- Starboard half of a swept tail fin that encloses an antenna board and carries a rudder.
- Datum: boom axis (z = 0), boom's end (x = 0), fin's mid-plane.
- A root tube, 14.4 mm across, reaches x = 55, with flats 12 mm apart from 10 to 42. Its cable fitting adds 6 mm.
- Board, 1.6 mm thick, corners (x, z): (20, 10), (82, 10), (82, 130), (140, 130), (154, 166), (92, 166), (78, 153). Its socket is at (63, 15).
- Rudder: upright hinge at x = 94, 9 mm thick, z = 10 to 115, swings 27° each way to its stops. Its 4 mm stock turns in 6.5 × 8 mm bushes that start at z = -7 and 117.
- The boom is 19 mm across.
- Radio must pass through. No air may stay inside at 20 bar.
- Knock: 50 N at the top. 40 a year.

Radio rules out metal, and the many recesses rule out machining, so the skin is printed in PA12 and painted. Splitting the fin on its mid-plane opens every recess for assembly.

The full blade is 9 mm thick, as the rudder is, and 175 mm high, so it covers the board. A 0.95 mm recess takes half the board and its glue. Behind the root, a pocket round the cable fitting is filled with resin through one 3 mm hole and vented through another. With the fin upside down for filling, the room round the fitting rises 4 mm above the holes' inner mouths and would trap air, so the resin is poured under vacuum and no air is left to be crushed. The skin there is down to 1.3 mm and relies on the resin.

Raised lands on the root's flats stop the fin turning. A 19 mm round foot continues the boom and holds the lower bush. Bonded to its other half, the fin sees about 9 MPa from a 50 N knock.

The model, in FreeCAD:

```python
"""Starboard fin skin."""

import math
import FreeCAD as App
import Part
from FreeCAD import Vector

AFT = Vector(1, 0, 0)
UP = Vector(0, 0, 1)
DOWN = Vector(0, 0, -1)
SIDES = (-1, 1)
BOARD_T = 1.6
BOOM_D = 19
FIN_CHORD = 110
FIN_H = 175
FIN_T = 9
FIN_SWEEP = 22
FIN_LEAD = 4
FIN_CORNER = 22
FIN_ROOT_D = 14.4
FIN_ROOT_OUT = 55
FOOT_L = 113
FIN_FLATS, FIN_FLATS_FROM, FIN_FLATS_TO = 12, 10, 42  # the skins are keyed on two flats
FEEDTHROUGH_OUT = 6
POCKET_TO, POCKET_TOP, POCKET_W, FILL_HOLES = 81, 22, 6.4, (66, 76)  # potted room for the antenna's lead, socket and matching parts
FIN_SLOPE = math.tan(math.radians(FIN_SWEEP))
HINGE = 94
RUDDER_TO = 115
RUDDER_GAP = 0.6
STOCK_D = 4
FIN_BUSH_D = 6.5
FIN_BUSH_L = 8
FIN_BUSHES = (-7, 117)
ANTENNA = [(20, 10), (82, 10), (82, 130), (140, 130), (154, 166), (92, 166), (78, 153)]


def polygon(points):
    """The face within an outline of 3D points."""
    return Part.Face(Part.makePolygon(points + points[:1]))


def block(x0, x1, y0, y1, z0, z1):
    return Part.makeBox(x1 - x0, y1 - y0, z1 - z0, Vector(x0, y0, z0))


def pin(at, along, d, length):
    return Part.makeCylinder(d / 2, length, Vector(*at), along)


def fin_blade():
    """The swept blade of fin and rudder, from the boom's axis up."""
    half, tail, top = FIN_T / 2, FIN_LEAD + FIN_CHORD, FIN_H * FIN_SLOPE
    nose = Part.Ellipse(Vector(FIN_LEAD + 14, 0, 0), 14, half)
    nose = Part.ArcOfEllipse(nose, math.pi / 2, 3 * math.pi / 2).toShape()
    sides = Part.makePolygon([
        Vector(FIN_LEAD + 14, -half, 0),
        Vector(tail - 18, -half, 0),
        Vector(tail, -1, 0),
        Vector(tail, 1, 0),
        Vector(tail - 18, half, 0),
        Vector(FIN_LEAD + 14, half, 0),
    ])
    blade = Part.Face(Part.Wire([nose] + sides.Edges)).extrude(Vector(top, 0, FIN_H))

    outline = polygon([
        Vector(FIN_LEAD - 0.2, -FIN_T, 0),
        Vector(tail + 9, -FIN_T, 0),
        Vector(tail + top + 9, -FIN_T, FIN_H),
        Vector(FIN_LEAD + top - 0.2, -FIN_T, FIN_H),
    ]).extrude(Vector(0, 2 * FIN_T, 0))
    corner = Vector(FIN_LEAD + top - 0.2, 0, FIN_H)
    outline = outline.makeFillet(FIN_CORNER, [e for e in outline.Edges if e.CenterOfMass.distanceToPoint(corner) < 0.01])
    return blade.common(outline)


def fin_pocket(below):
    """The room behind the fin's root, with a hole to fill it and one to vent it, which reach so far below the boom's axis."""
    pocket = pin((FIN_ROOT_OUT, 0, 0), AFT, FIN_ROOT_D + 0.3, FEEDTHROUGH_OUT)
    room = block(FIN_ROOT_OUT, POCKET_TO, -POCKET_W / 2, POCKET_W / 2, -POCKET_W / 2, POCKET_TOP)
    holes = [pin((x, 0, 0), DOWN, 3, below) for x in FILL_HOLES]
    return pocket.multiFuse([room] + holes).removeSplitter()


def fin_skin():
    # The skins are bonded to the antenna board all over and the pocket is potted, so that the fin holds no air
    skin = fin_blade()
    skin = skin.cut(block(HINGE - FIN_T / 2 - RUDDER_GAP, 3 * FIN_CHORD, -FIN_T, FIN_T, 0, RUDDER_TO + RUDDER_GAP))

    foot = [(0, 0), (0, BOOM_D / 2), (FOOT_L - 10, BOOM_D / 2), (FOOT_L - 3, 7), (FOOT_L, 3), (FOOT_L, 0)]
    foot = polygon([Vector(x, -r, 0) for x, r in foot]).revolve(Vector(0, 0, 0), AFT, 360)
    skin = skin.fuse(foot).removeSplitter()

    slot = BOARD_T / 2 + 0.15
    board = polygon([Vector(x, -slot, z) for x, z in ANTENNA]).makeOffset2D(0.3, join=2)
    skin = skin.cut(board.extrude(Vector(0, 2 * slot, 0)))
    skin = skin.cut(fin_pocket(BOOM_D))
    skin = skin.cut(pin((0, 0, 0), AFT, FIN_ROOT_D + 0.3, FIN_ROOT_OUT))

    flats = [
        block(FIN_FLATS_FROM + 0.2, FIN_FLATS_TO - 0.2, -FIN_T / 2, FIN_T / 2, *sorted((s * (FIN_FLATS / 2 + 0.15), s * (FIN_ROOT_D / 2 + 0.5))))
        for s in SIDES
    ]
    skin = skin.multiFuse(flats).removeSplitter()

    skin = skin.cut(pin((HINGE, 0, -BOOM_D), UP, STOCK_D + 0.6, BOOM_D + FIN_BUSHES[1] + FIN_BUSH_L + 1))
    for z in FIN_BUSHES:
        skin = skin.cut(pin((HINGE, 0, z), UP, FIN_BUSH_D + 0.1, FIN_BUSH_L))

    starboard = block(-10, 3 * FIN_CHORD, 0, BOOM_D, -2 * BOOM_D, FIN_H + 10)
    return skin.common(starboard).removeSplitter()


result = fin_skin()
Part.show(result)
```
